This bed carries the rail, screw and slider of an indoor linear axis on a machine table, 400 a year, under 392 N of payload and 1,170 N of thrust at z 61. In mm from the axis's far end (x), screw (y) and table (z), it fills x 4–420.8 and meets M6 table screws at x 62/162/262/362, y ±36; 5 mm pins at x 112/312, y −17; a 20 mm rail at z 11, x 38–388, M5 every 60 from x 58; and bearing blocks at z 13, M6 at x 17/403, y ±17 and x 28/414, y ±7, 4 mm dowels at x 28/414, y ±19.5. Its sides take M5 square nuts, 15.6 mm trim strips, an 11 mm grommet (x 384, z 29) and 120 × 30 windows (x 182, M3 at ±55, z 54.5); sensors (x 105/303/331, M3 ±9.5) and lead clips (x 185/280/375, M3 ±5.5) stand at y −35.5, z 21.5.

Nearly everything here runs the full length, so the bed is a 6063-T6 extrusion: a channel 95 mm wide and 62 mm high with 4 mm walls. The die also forms the side slots for square nuts, the shallow strip channels, the sensor ledges and a groove for the leads.

The underside is milled first and becomes the datum. The floor is then milled to 13 mm, and the rail's seat 2 mm deeper. That seat is 20.5 mm wide, so the rail is pushed against one shoulder and lies straight. For the table pins, a round hole at x 112 is reamed through the floor and fixes the bed lengthwise, and a slot at x 312, 6 mm long in x, only keeps it straight. In two round holes the bed might jam on its pins: an m6 pin has at most 0.008 mm of play in an H7 hole, while a bed 10 °C warmer than a steel table outgrows it by about 0.05 mm over the 200 mm between them. The slot gives its pin almost 0.5 mm each way. It is 5.02 to 5.04 mm wide, because an m6 pin can measure 5.012 mm and might stick in a slot of 5 H7.

Block screws enter from below in 11 mm counterbores, which leaves the blocks' tops free. The sensor screws' holes are tapped from below too, with a wider bore for the first 13 mm, so only 8.5 mm is threaded. Each wall has a notch 100 mm long, cut down to z 35. That leaves solid wall for the window screws at ±55.

CAD program (FreeCAD, mm):

```python
"""Base."""

import math

import FreeCAD as App
import Part
from FreeCAD import Vector

LENGTH = 470
STROKE = 200
FREE_SCREW = 330  # between the bumpers
PANE_T = 2
CASE_D = 47
CAP_T = 11
BLOCK_T = 24
BUMPER_T = 13
PLATE_X = LENGTH - PANE_T - CASE_D  # back of the drive plate and of the belt case
END_BLOCK_X = CAP_T
BUMPER_X = END_BLOCK_X + BLOCK_T
HOUSING_X = PLATE_X - BLOCK_T
BASE_X, BASE_W, BASE_H = 4, 95, 62
BASE_END = PLATE_X - 0.2  # the drive plate seats on the housing alone
BASE_WALL = 4
FLOOR_Z = 13  # the milled floor under the blocks
LEDGE_Y, LEDGE_Z = 30.5, 21.5
LEAD_WAY_Y, LEAD_WAY_Z = 24, 7.5  # groove for the sensor leads
LIP_Y, LIP_T, LIP_GAP, RIB_T = 42, 2, 1.5, 1.5
FOOT_GROOVE_Z, FOOT_GROOVE_DEPTH = (2, 5.5), 2
T_SLOT_Z, T_SLOT_MOUTH, T_SLOT_LIP = 13.75, 5.5, 2
T_SLOT_W, T_SLOT_DEPTH = 8.5, 5.3  # takes DIN 562 M5 square nuts
TRIM_Z = 43.5
TRIM_W = 16
TRIM_DEPTH = 0.8
NOTCH_X, NOTCH_L, NOTCH_Z, NOTCH_R = 182, 100, 35, 3
PORT_X, PORT_Z, PORT_D = 384, 29, 11
SIDE_PANE_PITCH = 110
SIDE_SCREW_Z = 54.5
MOUNT_X, MOUNT_PITCH, MOUNT_Y = 62, 100, 36
DATUM_X, DATUM_Y, DATUM_D = (112, 312), -17, 5.01  # for two ISO 2338 pins in the machine's table, in line with the rail; the first hole is round, H7
DATUM_SLOT_L, DATUM_SLOT_W = 6, 5.03  # the second is a slot, 5.02 to 5.04 wide, in which an m6 pin slides as the bed grows
FOOT_ROWS = ((6, 34), (17, 14))
FOOT_DOWEL_X, FOOT_DOWEL_PITCH = 17, 39
RAIL_X = 38
RAIL_L = 350
RAIL_W = 20
RAIL_Z = 11
RAIL_FIRST, RAIL_PITCH, RAIL_SEAT_PLAY = 20, 60, 0.5
RAIL_SEAT_R = 5  # the seat ends this far past the rail, 2 mm under the end block but clear of the housing
SADDLE_W = 70
FLAG_L = 20
FLAG_T = 1
NUT_FLANGE_T = 10
TRAVEL_MID = BUMPER_X + BUMPER_T + (FREE_SCREW + NUT_FLANGE_T) / 2  # the slider's middle at half stroke
LIMIT_REACH = STROKE / 2 + FLAG_L / 2 + 3  # the limits trip 3 mm past the stroke
SENSOR_X = (TRAVEL_MID - LIMIT_REACH, TRAVEL_MID + LIMIT_REACH - 28, TRAVEL_MID + LIMIT_REACH)  # limit, home, limit
SENSOR_Y = -(SADDLE_W + FLAG_T) / 2
SENSOR_PITCH = 19
KEEPER_X = (185, 280, 375)
KEEPER_PITCH = 11
PITCH = {2: 0.4, 3: 0.5, 4: 0.7, 5: 0.8, 6: 1}
CLEARANCE = {2: 2.4, 3: 3.4, 4: 4.5, 5: 5.5, 6: 6.6}
DOWEL_L = 12
DOWEL_TIGHT = 3.98
REAM_STOCK = 0.2
EDGE = 0.3
BACK = Vector(0, 1, 0)
FRONT = Vector(0, -1, 0)
UP = Vector(0, 0, 1)
DOWN = Vector(0, 0, -1)


def section(d, depth, kind, through, sink):
    """Half the section, as radius and depth."""
    r, (sink_d, sink_depth) = d / 2, sink
    if sink_d:
        mouth = [(sink_d / 2, 0), (sink_d / 2, sink_depth), (r, sink_depth)]
    else:
        mouth = [(r, 0)] if kind == "drill" else [(r + EDGE, 0), (r, EDGE)]
    if through:
        end = [(0, depth)]
    else:
        core = (d - PITCH[d] if kind == "tap" else round(d) - REAM_STOCK) / 2
        drill_depth = depth + (3 * PITCH[d] if kind == "tap" else 1)
        end = [(core, depth), (core, drill_depth), (0, drill_depth + 0.6 * core)]
    return [(0, 0), *mouth, (r, depth), *end]


def holes(mouths, into, d, depth, kind="drill", through=True, sink=(0, 0)):
    """Like holes in one face. depth: of the thread or reamed length, or the wall if they go through. sink: counterbore, across and deep."""
    tool = turned(section(d, depth, kind, through, sink))
    turn = App.Rotation(UP, into)
    return [tool.transformed(App.Placement(Vector(*p), turn).toMatrix()) for p in mouths]


def tapped(mouths, into, d, depth, through=False, sink=(0, 0)):
    return holes(mouths, into, d, depth, "tap", through, sink)


def reamed(mouths, into, d, depth=DOWEL_L / 2):
    return holes(mouths, into, d, depth, "ream", False)


def clear(mouths, into, screw, wall, sink=(0, 0)):
    return holes(mouths, into, CLEARANCE[screw], wall, sink=sink)


def pair(pitch, middle=0):
    return (middle - pitch / 2, middle + pitch / 2)


def on_y(y, points):
    return [(x, y, z) for x, z in points]


def on_z(z, points):
    return [(x, y, z) for x, y in points]


def both_sides(half):
    """A whole outline from the corners of its right half, listed upward."""
    return half + [(-u, v, r) for u, v, r in reversed(half)]


def outline(corners):
    """A face in XY through square corners (u, v, radius)."""
    points = [Vector(u, v, 0) for u, v, r in corners]
    edges, starts, ends = [], [], []
    for i, (u, v, r) in enumerate(corners):
        corner = points[i]
        back = (points[i - 1] - corner).normalize()
        ahead = (points[(i + 1) % len(points)] - corner).normalize()
        starts.append(corner + back * r)
        ends.append(corner + ahead * r)
    for i, (u, v, r) in enumerate(corners):
        if (starts[i] - ends[i - 1]).Length > 1e-6:
            edges.append(Part.LineSegment(ends[i - 1], starts[i]).toShape())
        if r:
            chord_mid = (starts[i] + ends[i]) * 0.5
            middle = points[i] + (chord_mid - points[i]) * (2 - math.sqrt(2))
            edges.append(Part.Arc(starts[i], middle, ends[i]).toShape())
    return Part.Face(Part.Wire(edges))


def rounded_rectangle(x, y, length, width, r):
    (x0, x1), (y0, y1) = pair(length, x), pair(width, y)
    return outline([(x0, y0, r), (x1, y0, r), (x1, y1, r), (x0, y1, r)])


def turned(profile):
    """A solid of revolution about z through (radius, z)."""
    points = [Vector(r, 0, z) for r, z in profile]
    face = Part.Face(Part.makePolygon(points + points[:1]))
    return face.revolve(Vector(0, 0, 0), Vector(0, 0, 1), 360)


FOOT_SCREWS = [(x, y) for x, pitch in FOOT_ROWS for y in pair(pitch)]
FOOT_DOWELS = [(FOOT_DOWEL_X, y) for y in pair(FOOT_DOWEL_PITCH)]
RAIL_SCREWS = [(RAIL_X + x, 0) for x in range(RAIL_FIRST, RAIL_L, RAIL_PITCH)]
SIDE_SCREWS = [(x, SIDE_SCREW_Z) for x in pair(SIDE_PANE_PITCH, NOTCH_X)]
BASE_RAIL = tapped(on_z(RAIL_Z, RAIL_SCREWS), DOWN, 5, RAIL_Z, through=True)
BASE_DOWELS = reamed([(x0 + x, y, FLOOR_Z) for x0 in (END_BLOCK_X, HOUSING_X) for x, y in FOOT_DOWELS], DOWN, DOWEL_TIGHT)
BASE_FEET = clear([(x0 + x, y, 0) for x0 in (END_BLOCK_X, HOUSING_X) for x, y in FOOT_SCREWS], UP, 6, FLOOR_Z, (11, 6.5))
LEDGE_SCREWS = sorted(x for spots, pitch in ((SENSOR_X, SENSOR_PITCH), (KEEPER_X, KEEPER_PITCH)) for x0 in spots for x in pair(pitch, x0))
BASE_SENSORS = tapped([(x, SENSOR_Y, 0) for x in LEDGE_SCREWS], UP, 3, LEDGE_Z, through=True, sink=(4.5, 13))  # tapped from below
BASE_MOUNTS = tapped([(x, y, 0) for x in range(MOUNT_X, PLATE_X, MOUNT_PITCH) for y in pair(2 * MOUNT_Y)], UP, 6, 12)
BASE_DATUM = holes([(DATUM_X[0], DATUM_Y, FLOOR_Z)], DOWN, DATUM_D, FLOOR_Z, "ream")
BASE_PANES = [tool for way in (BACK, FRONT) for tool in tapped(on_y(-way.y * BASE_W / 2, SIDE_SCREWS), way, 3, BASE_WALL, through=True)]
BASE_PORTS = [tool for way in (BACK, FRONT) for tool in holes([(PORT_X, -way.y * BASE_W / 2, PORT_Z)], way, PORT_D, BASE_WALL)]


def base_section():
    """The extruded channel."""
    side, inner, r = BASE_W / 2, BASE_W / 2 - BASE_WALL, 0.5
    mouth, room, trim = pair(T_SLOT_MOUTH, T_SLOT_Z), pair(T_SLOT_W, T_SLOT_Z), pair(TRIM_W, TRIM_Z)
    rib = BASE_H - LIP_T - LIP_GAP

    def recess(z, depth, radius):
        return [(side, z[0], radius), (side - depth, z[0], radius), (side - depth, z[1], radius), (side, z[1], radius)]

    t_slot = [(side, mouth[0], r), (side - T_SLOT_LIP, mouth[0], r), (side - T_SLOT_LIP, room[0], r), (side - T_SLOT_DEPTH, room[0], r),
              (side - T_SLOT_DEPTH, room[1], r), (side - T_SLOT_LIP, room[1], r), (side - T_SLOT_LIP, mouth[1], r), (side, mouth[1], r)]
    top = [(side, BASE_H, 1.5), (LIP_Y, BASE_H, r), (LIP_Y, BASE_H - LIP_T, r), (inner, BASE_H - LIP_T, r),
           (inner, rib, r), (LIP_Y, rib, r), (LIP_Y, rib - RIB_T, r), (inner, rib - RIB_T, r)]
    floor = [(inner, LEDGE_Z, 1), (LEDGE_Y, LEDGE_Z, 1), (LEDGE_Y, LEAD_WAY_Z, r), (LEAD_WAY_Y, LEAD_WAY_Z, r), (LEAD_WAY_Y, FLOOR_Z, 0)]
    return outline(both_sides([(side, 0, 0), *recess(FOOT_GROOVE_Z, FOOT_GROOVE_DEPTH, r), *t_slot, *recess(trim, TRIM_DEPTH, 0), *top, *floor]))


profile = base_section()
profile.Placement = App.Placement(Vector(BASE_X, 0, 0), App.Rotation(Vector(1, 1, 1), 120))  # x to y, y to z
base = profile.extrude(Vector(BASE_END - BASE_X, 0, 0))

# the rail lies against the near shoulder
seat = rounded_rectangle(RAIL_X + RAIL_L / 2, RAIL_SEAT_PLAY / 2, RAIL_L + 2 * RAIL_SEAT_R, RAIL_W + RAIL_SEAT_PLAY, RAIL_SEAT_R)
seat.translate(Vector(0, 0, RAIL_Z))
base = base.cut(seat.extrude(Vector(0, 0, FLOOR_Z - RAIL_Z)))

# a window notch in each wall
notch = rounded_rectangle(NOTCH_X, BASE_H, NOTCH_L, 2 * (BASE_H - NOTCH_Z), NOTCH_R)
notch.Placement = App.Placement(Vector(0, -BASE_W, 0), App.Rotation(Vector(1, 0, 0), 90))
base = base.cut(notch.extrude(Vector(0, 2 * BASE_W, 0)))

# the locating slot, along x
slot = rounded_rectangle(DATUM_X[1], DATUM_Y, DATUM_SLOT_L, DATUM_SLOT_W, DATUM_SLOT_W / 2)
base = base.cut(slot.extrude(Vector(0, 0, FLOOR_Z)))

for tools in (BASE_RAIL, BASE_DOWELS, BASE_FEET, BASE_SENSORS, BASE_MOUNTS, BASE_DATUM, BASE_PANES, BASE_PORTS):
    base = base.cut(tools)

result = base.removeSplitter()
Part.show(result)
```
